A display model's body stands on four corner feet. This part ties two neighbouring feet together along one side, in plain view.

- The feet offer flat, upright faces in one plane. Measured from the middle of the side, each face starts 150 mm out and runs on outward.
- Each foot has two M3 threads, 6 mm deep, 155 mm from the middle and 7 mm above and below the part's centre line.
- A small block hangs in front of the part near its middle. Its back is 11 mm from the feet's plane.
- Two people may lift the whole 40 kg model by two opposite parts, which puts 200 N upward on the middle of each.
- Indoors, handled with bare hands.
- Eight a year.

The part is a light beam on two pairs of screws, and it has to stay within 11 mm of the feet. A flat strip would be floppy, so I fold 1.5 mm 5052 sheet into a channel 34 mm high with 10 mm flanges. That leaves 1 mm to the hanging block. The web lies on the feet and the flanges point outward, so the screws go in from the open side.

It is 320 mm long and laps each foot by 10 mm. Three windows, 33 × 14 mm, lighten the web on its centre line, where bending needs it least. With 200 N at the middle the moment is 200 × 310 / 4 = 15.5 N m. The section through a window has a modulus of about 620 mm³, so the stress is about 25 MPa.

Laser cutting and a brake make it without tooling. The inside bend radius equals the sheet's thickness, which 5052 takes without cracking. The open edges are deburred for the hands.

The model, in build123d:

```python
"""Base beam, drawn lying on its web: the feet's plane is z = 0, z points outward and y is up."""

from build123d import *

BEAM_L = 320
BEAM_H = 34
BEAM_FLANGE = 10
BEAM_WINDOW, BEAM_WINDOW_PITCH, BEAM_SCREW_X, BEAM_SCREW_PITCH = (33, 14), 78, 155, 14
SHEET, BEND_R = 1.5, 1.5
CORNERS = [(1, 1), (-1, 1), (-1, -1), (1, -1)]
CLEAR = {3: 3.4, 4: 4.5, 5: 5.5, 6: 6.6, 8: 9}


def pierce(holes):
    """Cuts (x, y, diameter) holes from the sketch that is being drawn."""
    for d in {hole[2] for hole in holes}:
        with Locations(*[hole[:2] for hole in holes if hole[2] == d]):
            Circle(d / 2, mode=Mode.SUBTRACT)


def beam_web(width):
    with BuildSketch() as web:
        Rectangle(BEAM_L, width)
        with GridLocations(BEAM_WINDOW_PITCH, 0, 3, 1):
            RectangleRounded(*BEAM_WINDOW, 2, mode=Mode.SUBTRACT)
        pierce([(a * BEAM_SCREW_X, b * BEAM_SCREW_PITCH / 2, CLEAR[3]) for a, b in CORNERS])
    return web.sketch


web_width = BEAM_H - 2 * (SHEET + BEND_R)
with BuildPart() as part:
    with BuildSketch(Plane.YZ):
        with Locations((0, BEAM_FLANGE)):
            RectangleRounded(BEAM_H, 2 * BEAM_FLANGE, SHEET + BEND_R)
            RectangleRounded(BEAM_H - 2 * SHEET, 2 * (BEAM_FLANGE - SHEET), BEND_R, mode=Mode.SUBTRACT)
        Rectangle(BEAM_H, BEAM_FLANGE, align=(Align.CENTER, Align.MIN), mode=Mode.INTERSECT)
        Rectangle(web_width, 2 * SHEET, mode=Mode.SUBTRACT)
    extrude(amount=BEAM_L / 2, both=True)
    extrude(beam_web(web_width), SHEET)

result = part.part
```
